A cabinet door must stop at 110 degrees, before it strains its hinges. This link runs between a pin on the door and a pin on the cabinet, just under the lintel.

- Seen from above with the door shut, the hinge axis is the origin, x runs across the door and y into the cabinet. The door's pin is at (160, 24.3) and the cabinet's at (220, 31.3).
- Both pins are spacers 10 mm in diameter, with an 18 mm washer at the lower end. They leave 4 mm of height at the door's pin and 16 mm at the cabinet's.
- The shut door may press in a few millimetres further on its seal.
- With the door shut, the link must end before the cabinet's side wall at x = 509.
- At the stop, someone pushes the door's free edge, 520 mm from the hinge, with 100 N.
- Bare hands reach past it, and it is wiped with disinfectant.
- One for each cabinet, 20 a year.

Shut, the pins are 60.4 mm apart; at 110 degrees they are 315.5 mm apart. A flat bar with a round hole for the door's pin and a long slot for the other spans both, and the slot's end is the stop. Nothing else has to move.

The slot begins 5 mm short of the shut position, so the link never blocks the door on its seal. Hole and slot are 10.4 mm wide. The bar is 337 mm long and, shut, ends at about x = 484, clear of the wall.

At the stop the link pulls 107 mm from the hinge, so 100 N at the edge becomes 100 x 520 / 107 = 486 N. The bar is 22 mm wide and 3 mm thick, which leaves two strips of 5.8 x 3 mm beside the slot: 14 MPa. The slot's closed end bends with roughly 60 MPa.

It is laser-cut from 304 stainless, 1 mm thinner than the room at the door's pin, and polished so that its edges don't cut.

The part in FreeCAD (millimetres):

```python
"""Door stay. The end of its slot stops the door.

The hole for the door's pin is at the origin, and x runs along the link.
The places of hinge and pins below are taken from the middle of the door's outer face, not from the hinge axis.
"""

import FreeCAD as App
import Part
from FreeCAD import Vector

HINGE_U = -260
DOOR_SWING = 110
HINGE_AXIS = 5.3
STAY_W = 22
STAY_T = 3
STAY_SPACER = (10, 6.2, 4)
STAY_DOOR_PIN, STAY_FIXED_PIN = Vector(-100, 19, 0), Vector(-40, 26, 0)  # across, and behind the door's face
STAY_SHUT = STAY_FIXED_PIN - STAY_DOOR_PIN
STAY_HINGE = Vector(HINGE_U, -HINGE_AXIS, 0)
STAY_OPEN = STAY_FIXED_PIN - STAY_HINGE - App.Rotation(Vector(0, 0, 1), -DOOR_SWING).multVec(STAY_DOOR_PIN - STAY_HINGE)
STAY_PLAY = 0.4


def slot(x1, x2, width):
    """A plate with round ends, centred on x1 and x2."""
    r = width / 2
    wire = Part.Wire([
        Part.LineSegment(Vector(x1, -r, 0), Vector(x2, -r, 0)).toShape(),
        Part.Arc(Vector(x2, -r, 0), Vector(x2 + r, 0, 0), Vector(x2, r, 0)).toShape(),
        Part.LineSegment(Vector(x2, r, 0), Vector(x1, r, 0)).toShape(),
        Part.Arc(Vector(x1, r, 0), Vector(x1 - r, 0, 0), Vector(x1, -r, 0)).toShape(),
    ])
    return Part.Face(wire).extrude(Vector(0, 0, STAY_T))


start, end = STAY_SHUT.Length - 5, STAY_OPEN.Length - STAY_PLAY / 2
stay = slot(0, end, STAY_W)
stay = stay.cut(slot(start, end, STAY_SPACER[0] + STAY_PLAY))
stay = stay.cut(Part.makeCylinder((STAY_SPACER[0] + STAY_PLAY) / 2, STAY_T))

result = stay
Part.show(result)
```
